Please design the bearing surface between a steel ball and an open aluminium cup at the end of a robot's forearm rod. Datum is the ball's centre, with the cup opening along +z.

The ball is 15.86 across, on a neck of 7. The cup's pocket is 20 across from z = 2, its rim, down to z = −3. Below that it is a sphere 19.05 across, with a 9 mm hole through its back. The rod's load, up to 560 N, acts across the opening. A spring holds the cup on with 79 N, and the cup has to go on and off by hand. It tilts up to 50°, dry, because no oil may fall on the goods. Worn pieces are replaced on site. 240 a year.

Running dry on steel points to acetal, turned on the bar and finished in soft jaws.

The load acts across the opening, so the seat must not slope there, or it would lift the cup off the ball. I make it a full half sphere of 16 mm that runs on straight to the rim, 2 mm past the centre. A 0.5 lead-in helps the ball in, and since nothing closes over the ball, the cup goes on by hand. The ball curves away from the straight run, so only the half sphere counts: less its hole, some 97 mm² face the load, and 560 / 97 = 5.8 MPa on average, with more near the ball's equator.

Outside, the 20.09 band is 0.09 tight in the pocket and holds the liner by its press fit. Pressing closes the seat by about as much, leaving roughly 0.05 of play. The back has a 7 mm hole, smaller than the cup's 9, so an M8 screw pushed through the cup bears on the liner and drives it out.

The model, in build123d:

```python
"""Cup liner. Opens toward +z, and is pressed in flush with the cup's rim."""

import math
from build123d import *

LEAD_IN = 0.5
BALL_D = 16
CUP_SEAT = 19.05
CUP_MOUTH = 20
CUP_RIM = 2
LINER_GRIP, LINER_BAND, LINER_HOLE, LINER_BACK = 0.09, -3, 7, -8.2
LINER_D, BAND_R = CUP_MOUTH + LINER_GRIP, math.sqrt((CUP_SEAT / 2) ** 2 - LINER_BAND**2)

rim, outer, inner, hole = LINER_D / 2, CUP_SEAT / 2, BALL_D / 2, LINER_HOLE / 2
heel, throat, equator = (math.sqrt(outer**2 - LINER_BACK**2), LINER_BACK), (hole, -math.sqrt(inner**2 - hole**2)), (inner, 0)
with BuildPart() as liner:
    with BuildSketch(Plane.XZ):
        with BuildLine():
            RadiusArc((BAND_R, LINER_BAND), heel, outer)
            Polyline(heel, (hole, LINER_BACK), throat)
            RadiusArc(equator, throat, inner)
            Polyline(equator, (inner, CUP_RIM - LEAD_IN), (inner + LEAD_IN, CUP_RIM), (rim, CUP_RIM), (rim, LINER_BAND), (BAND_R, LINER_BAND))
        make_face()
    revolve(axis=Axis.Z)

result = liner.part
```
